Front half of a tilting camera housing on a small drone. Datum: the tilt axis at mid-width; x sideways, y up, z forward along the lens.

- Camera module, inserted from behind: its flange, 11.2 wide and 9.9 high, seats with its front at z = 9.7; its ring, 9.8 across, shows to z = 11.0.
- A rear half closes the housing at z = 0, with 1.4 mm screws at y = ±6.8.
- Pivots enter from both sides on the axis, as hexagons 4.8 across flats, from x = ±10 to ±7.7. The +x one drives the tilt, from level to 90° down, with up to 29 mN·m; the other only carries.
- The camera's 1.0 mm lead leaves along the axis through the -x pivot, and is laid in from behind.
- Cheeks stand at x = ±10.15, and a fixed bridge lies above at y = 9.5, behind z = 5.6. Nothing may pass 14 mm from the axis.
- Light, black, outdoors. 100,000 a year.

Black ABS, moulded with 1.2 mm walls, is stiff and light enough for a housing this small. The body is 20 mm wide, which leaves 0.15 mm to each cheek, and tapers to a face of 17.6 x 15 mm. Its corners swing at 12.8 mm from the axis; as the lens only tilts down from level, the upper ones turn away from the bridge.

The pivots lie exactly on the joint between the halves. A socket split there would open under torque, so two lugs reach 3.9 mm behind the joint, round the hexagons, and the +x one, which drives, is held whole. The sockets are 0.04 mm under size for a press fit, and side slides form them.

A 1.2 mm slit, open at the back of the -x lug, lets the lead drop in. It leaves that socket open behind, which will do for a pivot that doesn't drive. The front wall has a 10.1 mm hole for the ring, and the flange rests behind it. Screw bosses above and below pass the flange's flats; the lower wall swells a little round its screw.

The part in build123d (millimetres):

```python
"""Camera front."""

import math
from build123d import *

FRAME_WALL = 1.2  # of the camera housing
DRAFT = 1.0
FINE_DRAFT = 0.6
SHUT_OFF = 3.2  # lean of an edge beside which the two halves of a mould shut on each other
SMALL = dict(d=1.4, pilot=1.1, clear=1.6, boss=3.2, head=2.7, high=1.15)  # thread-forming screw 1.4
CAMERA_W, CAMERA_R, CAMERA_FACE, CAMERA_FRONT = 20.0, 9.3, (17.6, 15.0), 10.9
LENS_RING = 10.0
CAMERA_SCREWS = 6.8
LEAD_SLIT = 1.2
AXLE_FLATS = 4.8


def polar(r, angle, at=(0, 0)):
    return (at[0] + r * math.cos(math.radians(angle)), at[1] + r * math.sin(math.radians(angle)))


def tan(angle):
    return math.tan(math.radians(angle))


def peg(at, root, tip, d, lean=FINE_DRAFT):
    """A round boss or cored hole along z, d across at its tip and wider toward its root."""
    plane = Plane((*at, root), z_dir=(0, 0, tip - root))
    return Solid.make_cone(d / 2 + abs(tip - root) * tan(lean), d / 2, abs(tip - root), plane)


def outline(points, radius=0):
    with BuildSketch() as sketch:
        with BuildLine():
            Polyline(*points, close=True)
        make_face()
        if radius:
            fillet(sketch.vertices(), radius)
    return sketch.sketch


def rectangle(x0, x1, y0, y1, radius=0):
    return outline([(x0, y0), (x1, y0), (x1, y1), (x0, y1)], radius)


def drawn(sketch, root, tip, lean=DRAFT):
    """The sketch at z = root, drawn to z = tip, narrowing by its draft."""
    with BuildPart() as solid:
        extrude(Pos(0, 0, root) * sketch, abs(tip - root), dir=(0, 0, tip - root))
        if lean:
            sides = [f for f in solid.faces() if abs(f.normal_at().Z) < 0.5]
            draft(sides, Plane((0, 0, root), z_dir=(0, 0, tip - root)), lean)
    return solid.part


def flipped(shape, plane=Plane.YZ):
    return shape.mirror(plane)


def pair(shape):
    return [shape, flipped(shape)]


def axle_outline(play=0.0):
    """Hexagon that keys an axle in the housing."""
    return outline([polar((AXLE_FLATS + play) / math.sqrt(3), 90 + 60 * k) for k in range(6)])


def axle_sockets(reach=CAMERA_W):
    return pair(Plane.YZ * drawn(axle_outline(-0.04), CAMERA_W / 2 - 2.6, reach, 0))


def axle_lugs(play=0.0):
    """They reach back from the housing's front half, round the sockets; with play, their windows in the rear half."""
    return pair(drawn(rectangle(CAMERA_W / 2 - 2.3 - play, CAMERA_W / 2 + 4 * play, -3.5 - play, 3.5 + play), 0, -3.9 - play, SHUT_OFF))


def camera_body(front, inset=0.0):
    w, r = CAMERA_W / 2 - inset, CAMERA_R - inset
    with BuildPart() as body:
        if front:
            rows = [(0, w, r, 3.2), (CAMERA_FRONT - 3.2, w - 0.2, r - 0.5, 4.0), (CAMERA_FRONT - 0.5 - inset, CAMERA_FACE[0] / 2 - inset, CAMERA_FACE[1] / 2 - inset, 4.0),
                    (CAMERA_FRONT - inset, CAMERA_FACE[0] / 2 - 1.6 - inset, CAMERA_FACE[1] / 2 - 1.4 - inset, 3.4)]
            loft([Pos(0, 0, z) * rectangle(-a, a, -b, b, c - inset) for z, a, b, c in rows], ruled=True)
        else:
            add(drawn(rectangle(-w, w, -r, r, 3.2 - inset), 0, -r))
            with Locations(Rot(0, 90, 0)):
                Cylinder(r + 0.02, 2 * CAMERA_W, mode=Mode.INTERSECT)
    return body.part


def camera_half(front):
    way = 1 if front else -1
    with BuildPart() as half:
        add(camera_body(front))
        with BuildPart(mode=Mode.PRIVATE) as room:
            add(camera_body(front, FRAME_WALL))
            if front:
                add(pair(drawn(rectangle(CAMERA_W / 2 - 2.3, CAMERA_W, -3.5, 3.5), 0, 12, -FINE_DRAFT)), mode=Mode.SUBTRACT)
            add([peg((0, s * CAMERA_SCREWS), way * 12, 0, SMALL["boss"] if front else SMALL["head"] + 2.1) for s in (1, -1)], mode=Mode.SUBTRACT)
        add(room.part, mode=Mode.SUBTRACT)
    return half.part


with BuildPart() as front:
    add(camera_half(True))
    add(axle_lugs())
    add(axle_sockets(), mode=Mode.SUBTRACT)
    add(drawn(rectangle(-CAMERA_W, -CAMERA_W / 4, -LEAD_SLIT / 2, LEAD_SLIT / 2), -1, -5, -FINE_DRAFT), mode=Mode.SUBTRACT)  # for the lead
    add(peg((0, -CAMERA_R + 1.9), 0, 7.2, 3.7, 0.8) & drawn(rectangle(-3, 3, -12, -CAMERA_R + 0.8), 0, 8, 0))  # swelling under the lower screw
    add(peg((0, 0), CAMERA_FRONT + 1, CAMERA_FRONT - 2, LENS_RING + 0.1, 0.1), mode=Mode.SUBTRACT)
    add([peg((0, s * CAMERA_SCREWS), -1, 4.5, SMALL["pilot"] - 0.05) for s in (1, -1)], mode=Mode.SUBTRACT)

result = front.part
```
